An elastic cord straps the case to our luggage trolley and holds the trolley shut when it is folded. It needs a hook on each end, 200,000 a year.

The cord is braided, 7 mm thick. Its end is doubled back and closed in a steel ring, 13 x 8 mm outside and 6 mm long. The ring must bear inside the hook and be shielded, so that it cannot scratch a case. The cord leaves in line with the pull.

The hook goes over a 5 mm steel rod, and the user should also be able to put it on a 12 mm tube. The cord's pull keeps it on; it needs no latch. It is pulled by hand, knocked about and rained on. It must have no sharp edges and be easy to hold with two fingers.

The hook and a housing for the cord's end can be one moulding. PA6-GF30 is stiff and tough enough for a hook that is pulled and dropped, and does not rust.

The jaw has a 9 mm inside radius. Its tip turns in by 25° and leaves a mouth of about 13 mm, so a 12 mm tube just enters and a 5 mm rod sits well behind the tip.

The cord runs through a 7.5 mm bore, which the 13 x 8 mm ring cannot pass. The ring bears on the 4.5 mm wall round that bore, in a pocket 9 mm wide. The pocket is open to the back, so one side core shapes it and the cord can be threaded.

The bore's axis passes 17.5 mm beside the centre of the jaw, so under load the hook turns by atan(17.5 / 37) = 25°. A plain bore would bend the cord by as much over a sharp mouth, which can fray it. So the mouth has a radius of 1.5 mm, which turns through more than 50° before it meets the front face. It leads the cord round by the 25°, and the cord leaves in line with the pull. The mouth is 1.3 mm deep and leaves 3.2 mm of straight bore. A second side core, from the front, shapes it together with the bore.

The body is 13 mm thick round the pocket, which leaves 2 mm walls, and narrows to 7 mm at the far side of the jaw. The outer faces have 1° of draft from a middle parting. A slot-shaped window goes through the boss.

With plain edges the hook would miss the need for no sharp edges. So the edges of both faces, with those of the jaw, the tip and the window, are rounded with 0.8 mm, and the outline's corners with 1.5 mm. The pocket's opening is rounded with 0.5 mm, as the wall there is only 1.7 mm thick and has the 0.8 mm on its outside.

Where the pocket runs into the window, about 2 mm below the faces, the mould leaves square edges: two cores meet there, and a radius would lock one of them in. A fingertip can reach these edges, so the hooks are tumbled with small stones after moulding, which blunts them.

The model, in FreeCAD:

```python
"""Hook."""

import math

import FreeCAD as App
import Part
from FreeCAD import Vector

DRAFT = 1
CORD_D = 7  # braided shock cord
HOOK_R, HOOK_DEPTH, HOOK_TIP, HOOK_SLANT = 9, 4.5, 11, 25
HOOK_L, HOOK_SPINE = 37, 28
HOOK_T, HOOK_JAW_T = 13, 7
BORE_Y, BORE_D = 17.5, 7.5
MOUTH_R, MOUTH_DEPTH = 1.5, 1.3  # leads the cord round into the pull
BOSS_AT, BOSS_R = (25.5, 27), 10.5
WINDOW_AT, WINDOW = (24.5, 27.5), (14, 10)
POCKET_W, POCKET_X = 9, 32.5  # takes the doubled, crimped end of the cord
CORNER_R, EDGE_R, RIM_R = 1.5, 0.8, 0.5  # outline's corners, edges of both faces, pocket's opening
RIM_AT = (10.2, 19.6, 4.7)  # a spot on the pocket's opening, by which its edge is found


def merged(shape):
    """The shape with faces and edges joined where they continue each other."""
    unify = Part.ShapeUpgrade.UnifySameDomain(shape, True, True, True)
    unify.build()
    return unify.shape()


def slot(length, width, centre, rotation):
    """The outline of a slot with round ends, length measured over all."""
    r = width / 2
    s = length / 2 - r
    edges = [
        Part.LineSegment(Vector(-s, r, 0), Vector(s, r, 0)),
        Part.Arc(Vector(s, r, 0), Vector(s + r, 0, 0), Vector(s, -r, 0)),
        Part.LineSegment(Vector(s, -r, 0), Vector(-s, -r, 0)),
        Part.Arc(Vector(-s, -r, 0), Vector(-s - r, 0, 0), Vector(-s, r, 0)),
    ]
    wire = Part.Wire([edge.toShape() for edge in edges])
    wire.Placement = App.Placement(centre, rotation)
    return wire


def hook_pocket():
    """The pocket for the cord's doubled end."""
    length = 2 * HOOK_L
    flare = 2 * length * math.tan(math.radians(DRAFT / 2))
    y = BORE_Y + CORD_D / 2
    upright = App.Rotation(Vector(1, 1, 1), 120)  # turns x to y and y to z
    inner = slot(POCKET_W + CORD_D, POCKET_W, Vector(POCKET_X, y, 0), upright)
    outer = slot(
        POCKET_W + CORD_D + flare,
        POCKET_W + flare,
        Vector(POCKET_X - length, y, 0),
        upright,
    )
    return Part.makeLoft([inner, outer], True, True)


def hook_bore():
    """The bore for the cord, from inside the pocket to its rounded mouth."""
    bore_r = BORE_D / 2
    mouth_x = HOOK_L - MOUTH_DEPTH
    half_way = MOUTH_R * math.sqrt(0.5)
    back = Vector(POCKET_X - 1, BORE_Y, 0)
    back_rim = Vector(POCKET_X - 1, BORE_Y + bore_r, 0)
    mouth = Vector(mouth_x, BORE_Y + bore_r, 0)
    mouth_middle = Vector(mouth_x + half_way, BORE_Y + bore_r + MOUTH_R - half_way, 0)
    mouth_rim = Vector(mouth_x + MOUTH_R, BORE_Y + bore_r + MOUTH_R, 0)
    front = Vector(mouth_x + MOUTH_R, BORE_Y, 0)
    edges = [
        Part.LineSegment(back, back_rim),
        Part.LineSegment(back_rim, mouth),
        Part.Arc(mouth, mouth_middle, mouth_rim),
        Part.LineSegment(mouth_rim, front),
        Part.LineSegment(front, back),
    ]
    face = Part.Face(Part.Wire([edge.toShape() for edge in edges]))
    return face.revolve(Vector(0, BORE_Y, 0), Vector(1, 0, 0), 360)


def slanted(along, across):
    """A point measured along and across the slant of the tip."""
    slant = math.radians(HOOK_SLANT)
    c, s = math.cos(slant), math.sin(slant)
    return (along * c - across * s, along * s + across * c)


def hook_arcs():
    """The outline's arcs as (centre, radius, start, end). Those that run backward are hollow."""
    slant, quarter = math.radians(HOOK_SLANT), math.pi / 2
    outer = HOOK_R + HOOK_DEPTH
    r = CORNER_R
    boss_x, boss_y = BOSS_AT
    reach = BOSS_R + r

    # One hollow arc joins the boss to the upper corner of the front, another to the back
    corner_x, corner_y = HOOK_L - r, slanted(HOOK_SPINE, outer)[1] - r
    span = math.hypot(corner_x - boss_x, corner_y - boss_y)
    turn = math.acos((reach**2 + span**2 - (2 * r) ** 2) / (2 * reach * span))
    boss_start = math.atan2(corner_y - boss_y, corner_x - boss_x) + turn
    front_x = boss_x + reach * math.cos(boss_start)
    front_y = boss_y + reach * math.sin(boss_start)
    corner_end = math.atan2(front_y - corner_y, front_x - corner_x)

    boss_across = boss_y * math.cos(slant) - boss_x * math.sin(slant)
    boss_end = 2 * quarter + slant - math.asin((outer + r - boss_across) / reach)
    back_x = boss_x + reach * math.cos(boss_end)
    back_y = boss_y + reach * math.sin(boss_end)

    return [
        ((0, 0), outer, slant + quarter, slant + 3 * quarter),
        (slanted(HOOK_TIP - r, r - outer), r, slant - quarter, slant),
        (slanted(HOOK_TIP - r, -HOOK_R - r), r, slant, slant + quarter),
        ((0, 0), HOOK_R, slant + 3 * quarter, quarter),
        ((HOOK_L - r, HOOK_R + r), r, 3 * quarter, 4 * quarter),
        ((corner_x, corner_y), r, 0, corner_end),
        ((front_x, front_y), r, corner_end + math.pi, boss_start + math.pi),
        (BOSS_AT, BOSS_R, boss_start, boss_end),
        ((back_x, back_y), r, boss_end + math.pi, slant + 3 * quarter),
    ]


def hook_profile(z, inset):
    """The outline of the hook at height z, drawn in by the draft."""
    edges = []
    origin = last = None
    for (x, y), radius, start, end in hook_arcs():
        r = radius - inset if end > start else radius + inset
        first, middle, final = [
            Vector(x + r * math.cos(a), y + r * math.sin(a), z)
            for a in (start, (start + end) / 2, end)
        ]
        if last is None:
            origin = first
        elif first.distanceToPoint(last) > 0.01:
            edges.append(Part.LineSegment(last, first).toShape())
        else:
            first = last
        edges.append(Part.Arc(first, middle, final).toShape())
        last = final
    edges.append(Part.LineSegment(last, origin).toShape())
    return Part.Wire(edges)


def hook_body():
    """One half is cut to its thickness, rounded and opened for the pocket, then mirrored."""
    outer = HOOK_R + HOOK_DEPTH
    inset = HOOK_T * math.tan(math.radians(DRAFT))

    body = Part.makeLoft([hook_profile(0, 0), hook_profile(HOOK_T, inset)], True, True)
    slant = App.Rotation(Vector(0, 0, 1), HOOK_SLANT)
    window = Part.makeLoft(
        [
            slot(WINDOW[0], WINDOW[1], Vector(*WINDOW_AT, 0), slant),
            slot(
                WINDOW[0] + 2 * inset,
                WINDOW[1] + 2 * inset,
                Vector(*WINDOW_AT, HOOK_T),
                slant,
            ),
        ],
        True,
        True,
    )

    # The face bends gently into the narrowing, so that the rounding runs on without a break
    taper = math.atan((HOOK_T - HOOK_JAW_T) / 2 / (outer + BORE_Y))
    bend = 2
    bend_r = bend / math.tan(taper / 2)
    x = -2 * HOOK_L
    low = Vector(x, -2 * outer, HOOK_JAW_T / 2 - outer * math.tan(taper))
    bend_start = Vector(
        x, BORE_Y - bend * math.cos(taper), HOOK_T / 2 - bend * math.sin(taper)
    )
    bend_middle = Vector(
        x,
        BORE_Y + bend - bend_r * math.sin(taper / 2),
        HOOK_T / 2 - bend_r * (1 - math.cos(taper / 2)),
    )
    bend_end = Vector(x, BORE_Y + bend, HOOK_T / 2)
    rest = Part.makePolygon(
        [
            bend_end,
            Vector(x, 2 * HOOK_L, HOOK_T / 2),
            Vector(x, 2 * HOOK_L, 2 * HOOK_T),
            Vector(x, -2 * outer, 2 * HOOK_T),
            low,
        ]
    )
    outline = Part.Wire(
        [
            Part.LineSegment(low, bend_start).toShape(),
            Part.Arc(bend_start, bend_middle, bend_end).toShape(),
        ]
        + rest.Edges
    )
    narrowing = Part.Face(outline).extrude(Vector(4 * HOOK_L, 0, 0))
    half = merged(body.cut(window).cut(narrowing))

    # All edges round the face and the window, but not the two lines across the face at the bend
    edges = []
    for edge in half.Edges:
        box = edge.BoundBox
        at_bend = box.YLength < 0.1 and edge.CenterOfMass.y > outer
        if box.ZMin > 1 and not at_bend:
            edges.append(edge)
    half = half.makeFillet(EDGE_R, edges)

    # The rounding follows the pocket's opening all the way from the one edge
    half = merged(half.cut(hook_pocket()))
    rim_at = Vector(*RIM_AT)
    rim = min(half.Edges, key=lambda edge: edge.CenterOfMass.distanceToPoint(rim_at))
    half = half.makeFillet(RIM_R, [rim])
    return merged(half.fuse(half.mirror(Vector(0, 0, 0), Vector(0, 0, 1))))


result = hook_body().cut(hook_bore())
Part.show(result)
```
